We need one wall that serves at four places across a drone's frame: at both ends of the battery, and closing the frame's front and tail.

Datum: the wall's lower edge, on the frame's centreline.
- The side plates are 2 mm thick, with inner faces 109 mm apart. Each has two upright slots for the wall, centred 13 and 35 mm up. A slot is 2.65 mm wide, with a straight length of 14 mm and round ends.
- At the front, the wall closes an opening 81 mm high. The next deck lies 86 mm up.
- At the battery, the wall's face is 3 mm from the pack. Corner guides lean on it.

Worst load: the 4.1 kg battery at 1.66 g, 67 N square to the wall, at the pack's middle, 53.5 mm up. It must also keep the side plates square while the frame is bonded. Outdoor use. 400 a year.

The load is small, though it acts above the tabs, whose rows are 22 mm apart. Each upper tab bears 67 × 40.5 / 22 / 2 = 62 N, and each lower one 67 × 18.5 / 22 / 2 = 28 N the other way. On a tab's 14 × 2.5 mm, 62 N is 1.8 MPa of shear. Stiffness and low mass matter more than strength, so I rout the wall from 2.5 mm phenolic laminate. It is a flat profile and needs no tool.

The plate is 108.9 mm wide, which leaves 0.1 mm between the side plates. At 83 mm high it covers the 81 mm opening and stays 3 mm under the deck.

Two tabs a side, each 14 mm wide, fill the straight part of the slots and are bonded there. They end 0.1 mm short of the plates' outer faces, so nothing stands out under a cover. Their 0.8 mm corner chamfers help them find the slots.

A router can't cut a sharp inside corner. A 2.8 mm wide relief beside each tab root lets the wall's edge seat flat against the side plate. Either face may point forward, but the edge nearer the tabs must point down. Upside down the tabs still enter the slots, and the wall then sits 35 mm too low, so check its height before it is bonded.

CAD program (build123d, mm):

```python
"""Cross wall, drawn lying flat: x points up from its lower edge, y across the frame."""

import math
from build123d import *

SHEET, SIDE_T = 2.5, 2
INNER = 54.5
OUTER = INNER + SIDE_T
TAB_W = 14
TAB_LEAD = 0.8
RELIEF_D = 2.8
WALL_H, WALL_TABS = 83, (13, 35)
Z = Vector(0, 0, 1)


def outline(corners, on=Plane.XY):
    """A closed outline: (x, y) is a sharp corner, (x, y, r) a rounded one and ((x, y), r) an eye round a pin. With eyes it runs anticlockwise."""
    eyes = [(Vector(*c[0]), c[1]) if isinstance(c[0], tuple) else (Vector(*c[:2]), 0) for c in corners]
    sides = []
    for (a, ra), (b, rb) in zip(eyes, eyes[1:] + eyes[:1]):
        heading = math.atan2((b - a).Y, (b - a).X) + math.asin((ra - rb) / (b - a).length)
        way = Vector(math.cos(heading), math.sin(heading))
        sides.append([a + way.cross(Z) * ra, b + way.cross(Z) * rb, way])
    for corner, before, after in zip(corners, sides[-1:] + sides, sides):
        if len(corner) == 3:
            back = corner[2] * math.tan(math.radians(before[2].get_angle(after[2])) / 2)
            before[1], after[0] = before[1] - before[2] * back, after[0] + after[2] * back
    with BuildSketch(on) as sketch:
        with BuildLine():
            for (start, end, way), after in zip(sides, sides[1:] + sides[:1]):
                Line(start, end)
                if (after[0] - end).length > 1e-6:
                    TangentArc(end, after[0], tangent=way)
        make_face()
    return sketch.sketch


def both_sides(half):
    """A half outline on +y, completed by its mirror image."""
    return half + [(c[0], -c[1], *c[2:]) for c in half[::-1]]


back = 0
front = WALL_H
tabs = WALL_TABS
holes = ()
windows = ()

half, tip = TAB_W / 2, OUTER - 0.1
with BuildPart() as plate:
    with BuildSketch():
        with Locations(((back + front) / 2, 0)):
            Rectangle(front - back, 2 * INNER - 0.1)
        for x in tabs:
            add(outline(both_sides([(x + half, tip - TAB_LEAD), (x + half - TAB_LEAD, tip), (x - half + TAB_LEAD, tip), (x - half, tip - TAB_LEAD)])))
            with Locations((x, 0)):
                with GridLocations(TAB_W + RELIEF_D, 2 * INNER, 2, 2):
                    SlotCenterToCenter(1, RELIEF_D, rotation=90, mode=Mode.SUBTRACT)
        for x, length, width in windows:
            with Locations((x, 0)):
                RectangleRounded(length, width, 3, mode=Mode.SUBTRACT)
    extrude(amount=SHEET)
    for places, d in holes:
        with Locations(*places):
            Hole(d / 2)

result = plate.part
```
